- Job: the sacrificial buffer of a robot's base-axis stop. One stands on each end of a steel slider and meets the end of a curved trough.
- Seat: a flat-bottomed round hole in the slider's end, 32.2 mm across and 6 mm deep, into which the buffer is glued. Its axis runs square to the end face, 285 mm from the robot's turning axis at the slider's middle.
- Trough: an inner wall at radius 264 mm, 19 mm high, and an outer one at 322 mm, 46 mm high; the seat's axis is 25 mm above the floor. The slider is 58 mm long. The trough's end will be cut to suit the buffer.
- Normal load: 27 kN of push without lasting damage.
- Crash: absorb about 5 kJ once, then be replaced.
- Indoors, under a cover, some damp.
- 1,200 a year.

A part that must stay elastic at 27 kN and then swallow 5 kJ should fold, not break. A plain round tube in soft, ductile S235 does this.

The seat sets the outside at 32 mm. With a 3.5 mm wall the section is π × 28.5 × 3.5 = 313 mm², so 27 kN gives 86 MPa against a yield of 235. The tube yields near 313 × 235 = 74 kN and should fold at an estimated 110 kN; 5 kJ then takes about 46 mm. The tube stands 70 mm out of its seat, which leaves 24 mm for the folded metal. Both figures need a crush test.

Another 6 mm sits in the seat, so the cut length is 76 mm. The far outer corner runs at a radius of 317 mm, clear of the trough's 322 mm wall.

Seamless precision tube needs only sawing, deburring and zinc plating. There are no holes or notches.

The model, in OpenSCAD:

```openscad
// Crush tube. Its axis is z; z = 0 is the slider's end face, with the seat below it and the free end above.

$fn = 96;

d = 32;
wall = 3.5;
free = 70;
seat = 6;

eps = 0.01;

module tube(bore, d, start, end) {
    translate([0, 0, start])
        difference() {
            cylinder(d = d, h = end - start);
            translate([0, 0, -eps])
                cylinder(d = bore, h = end - start + 2 * eps);
        }
}

tube(d - 2 * wall, d, -seat, free);
```
